A drone's motor controller needs a firm base in a soft foam hull. This part spans the recess below it and spreads its load into the foam.

Take the centre of the controller's four screws as datum, x forward.

1. Recess: x -44.5 to +48.5 mm, y ±45 mm, with its floor at one height.
2. The floor offers a glue ledge at least 7.5 mm wide along both sides, as far forward as x +40, and nearly 6 mm wide at the aft end. Take the rest as open below.
3. An aluminium heat spreader, x -22 to +40, y ±24, is glued on top. Cooling air from below must reach its underside.
4. Screw tips, M3, may come through the spreader at x ±15.25, y ±15.25.
5. Plugs are pushed down into the controller by hand, with about 30 N.
6. Every gram counts; 0 to 40 °C.
7. Needed: 2,000 a year.

The job is a light, flat bridge with good glue faces. Plywood glues well to both foam and aluminium. At 2 mm thick this deck weighs about 8 g (12.4 cm³ x 0.65 g/cm³), where aluminium of the same thickness would weigh 34 g. Laser cutting gives the whole outline in one pass and needs no tool.

The deck is 91 x 88 mm with 6 mm corners, so it drops into the recess with 1 mm free all round. That leaves at least 6.5 mm of glued width on each side ledge and nearly 5 mm at the aft end.

Two openings, each 38 mm wide, lie under the spreader, 20 and 15 mm long. The first runs on aft as an 18 mm wide slot. The wood between and beside them carries the screw positions. Four 3.4 mm holes clear the screw tips. The glued spreader stiffens the middle against the push of the plugs.

CAD program (FreeCAD, mm):

```python
"""Deck, its underside on z = 0. The centre of the controller's four screws is at x = ESC_X, y = 0; x runs forward."""

import FreeCAD as App
import Part
from FreeCAD import Vector

M3_CLEAR = 3.4
DECK_Z = -17
DECK_T = 2
MAIN_BAY = (203, 296, 45, DECK_Z)
BOARD_HOLES = 30.5
ESC_X = 247.5


def area(x0, x1, y0, y1, radius):
    """A rounded rectangle between its edges, as thick as the deck."""
    box = Part.makeBox(x1 - x0, y1 - y0, DECK_T, Vector(x0, y0, 0))
    corners = [e for e in box.Edges if e.BoundBox.ZLength > DECK_T / 2]
    return box.makeFillet(radius, corners)


def board_holes(x=0.0):
    return [(x + way * BOARD_HOLES / 2, side * BOARD_HOLES / 2) for way in (1, -1) for side in (1, -1)]


deck = area(MAIN_BAY[0] + 1, MAIN_BAY[1] - 1, -MAIN_BAY[2] + 1, MAIN_BAY[2] - 1, 6)
deck = deck.cut(area(ESC_X - 10, ESC_X + 10, -19, 19, 3))  # air reaches the heat spreader
deck = deck.cut(area(ESC_X - 32, ESC_X - 5, -9, 9, 3))
deck = deck.cut(area(ESC_X + 22, ESC_X + 37, -19, 19, 3))
for x, y in board_holes(ESC_X):  # the screws' tips
    deck = deck.cut(Part.makeCylinder(M3_CLEAR / 2, DECK_T, Vector(x, y, 0)))

result = deck.removeSplitter()
Part.show(result)
```
